A bright cap is wanted over each propeller screw of a quadcopter: 400,000 a year. It turns at up to 6,600 rpm, must not fly off, and must come off by hand when an owner changes a propeller.

Datum: the propeller hub's top face, on the rotor axis. The hub is 10.4 mm across and 5.5 mm thick. A ring stands on it, 9.0 mm outside diameter and 2.2 mm high. Inside, a screw head 3.2 mm across rises 1.3 mm, and pips at 2.5 mm radius rise 0.4 mm.

Two opposite slots, 2.3 mm wide, run down through hub and ring. They cut right through the ring's wall; in the hub they run from 2.65 mm radius out to 4.25 mm, and over the top 0.5 mm they widen to 4.45 mm. At 4.9 mm below the top face each widens outward to 4.6 mm radius, which leaves a ledge. The space below the hub is free outside 3 mm radius.

The slots and ledges suit two snap hooks, so cap and hooks are one ABS moulding, a plastic that also takes bright plating. Only the outside is plated.

The cap is 12.2 mm across at the rim and 10.4 mm high, with a rounded point. Its 9.16 mm bore fits over the hub's ring with 0.08 mm a side, which keeps it centred at speed.

The hooks are 1.8 mm wide and 0.95 mm thick, with 0.35 mm barbs. To pass a slot each bends 0.25 mm over about 5 mm, a strain of 3 × 0.25 × 0.95 / (2 × 5²) = 1.4%, which ABS takes repeatedly where the root is rounded. The corner between each hook's outer face and the cap's underside lies on the side that the bend stretches, and if it were sharp a hook could crack there. It has a radius of 0.25 mm, which ends 4.40 mm from the axis; the slot's wider mouth, at 4.45 mm, clears it. The barb's upper face slopes 30°, so a firm pull releases it. The spin presses the hooks outward, further under their ledges. Inside the cap the hooks run up into its wall, which stiffens their roots.

The model, in CadQuery:

```python
"""Spinner."""

import math
import cadquery as cq

DRAFT = 0.6
HUB_D = 10.4
HUB_SPIGOT_D = 9
HOOK_R, HOOK_THICK, HOOK_WIDE, HOOK_LONG, HOOK_BARB, HOOK_RAMP, HOOK_NOSE = 4.15, 0.95, 1.8, 4.9, 0.35, 0.2, 0.6  # the spinner's two snap hooks, strained 1.4%
HOOK_ROOT_R = 0.25  # at the corner that the bend stretches; the slot's mouth clears it
SPINNER = [(6.1, 0), (5.7, 2.2), (4.5, 5.6), (2.7, 8.8), (1.4, 10), (0, 10.4)]
SPINNER_INSIDE = [(4.48, 2.5), (3.6, 5.2), (1.95, 8.2), (0.95, 9.15), (0, 9.45)]

seat, inner, barb = HUB_SPIGOT_D / 2 + 0.08, HOOK_R - HOOK_THICK, -HOOK_LONG - HOOK_RAMP
tip = barb - HOOK_NOSE
root = 7

profile = (
    cq.Sketch()
    .polygon([
        (inner, tip), (HOOK_R, tip), (HOOK_R + HOOK_BARB, barb), (HOOK_R, -HOOK_LONG), (HOOK_R, 0),
        (seat + 0.5, 0), (seat + 0.3, 2.5), (inner + 0.4, 5.6), (inner - 0.1, 6.3), (inner, tip),
    ])
    .vertices(cq.selectors.NearestToPointSelector((HOOK_R, 0, 0)))
    .fillet(HOOK_ROOT_R)
    .reset()
)
half_tip = HOOK_WIDE / 2
half_root = half_tip + (root - tip) * math.tan(math.radians(DRAFT))
rib = (
    cq.Workplane("XZ")
    .polyline([(-half_tip, tip), (half_tip, tip), (half_root, root), (-half_root, root)])
    .close()
    .extrude(HUB_D, both=True)
)
hooks = cq.Workplane("XZ").placeSketch(profile).revolve().intersect(rib)

inside = (
    cq.Workplane("XZ")
    .moveTo(seat + 0.3, 0)
    .lineTo(seat, 0.3)
    .lineTo(seat, SPINNER_INSIDE[0][1])
    .spline(SPINNER_INSIDE[1:], tangents=[(-0.2, 1), (-1, 0)], includeCurrent=True)
    .lineTo(0, 0)
    .close()
    .revolve()
)
spinner = (
    cq.Workplane("XZ")
    .moveTo(*SPINNER[0])
    .spline(SPINNER[1:], tangents=[(-0.12, 1), (-1, 0)], includeCurrent=True)
    .lineTo(0, 0)
    .close()
    .revolve()
    .cut(inside)
    .union(hooks)
)

result = spinner
```
